- Job: in a ventilation unit, guide the foot of a removable air tube where it rises through a shelf, and hold the tube at its height.
- Datum: the shelf's top face, at the centre of its hole. The shelf is 1 mm galvanised steel and the hole is 125.4 mm.
- Tube: 124.4 mm outside, 0.7 kg, put in from below.
- A 3.5 mm tapping screw enters the tube from outside, 14 mm above the shelf, 35° from the front towards the right. It alone stops the tube from dropping, so it carries 7 N.
- A heater on its bracket is later lifted and drawn out over this part, with the tube removed. It clears 21 mm above the shelf.
- Clean, dry air at room temperature.
- 4,000 a year.

The tube's weight is only 7 N, so 1 mm sheet is ample, and galvanised steel welds to the shelf without a second metal. I cut a strip with its one hole, roll it and weld the seam.

The bore is 125.4 mm, the same as the shelf's hole. The tube gets 0.5 mm of play all round and meets no step as it comes up. The ring is tacked to the shelf all round.

It is 20 mm high, which leaves 1 mm under the heater's path. The screw hole is 4 mm, so the 3.5 mm screw passes freely and bites only in the tube. At 14 mm up, it keeps 4 mm of metal above it.

CAD program (FreeCAD, mm):

```python
"""Tube ring.
The origin is the middle of the cabinet's lower front edge, with z up and the front toward -y.
The brief's datum, the centre of the shelf's hole at its top face, lies at (-157, 90, 290)."""

import FreeCAD as App
import Part
from FreeCAD import Vector

T = 1  # sheet
H = T / 2
Z_SHELF = 289.5
BORE = 125.4
EXTRACT = (-157, 90)
RING_H = 20
TUBE_FRONT, STOP_Z = 35, 304  # TUBE_FRONT: degrees from -y toward +x to the screw
CLEAR = 4

STOP_SCREW = (
    Part.makeCylinder(CLEAR / 2, 8, Vector(0, -(BORE / 2 + T) - 4, STOP_Z), Vector(0, 1, 0))
    .rotated(Vector(0, 0, 0), Vector(0, 0, 1), TUBE_FRONT)
    .translated(Vector(*EXTRACT, 0))
)

base = Vector(*EXTRACT, Z_SHELF + H)
outer = Part.makeCylinder(BORE / 2 + T, RING_H, base)
inner = Part.makeCylinder(BORE / 2, RING_H, base)

result = outer.cut(inner).cut(STOP_SCREW)
Part.show(result)
```
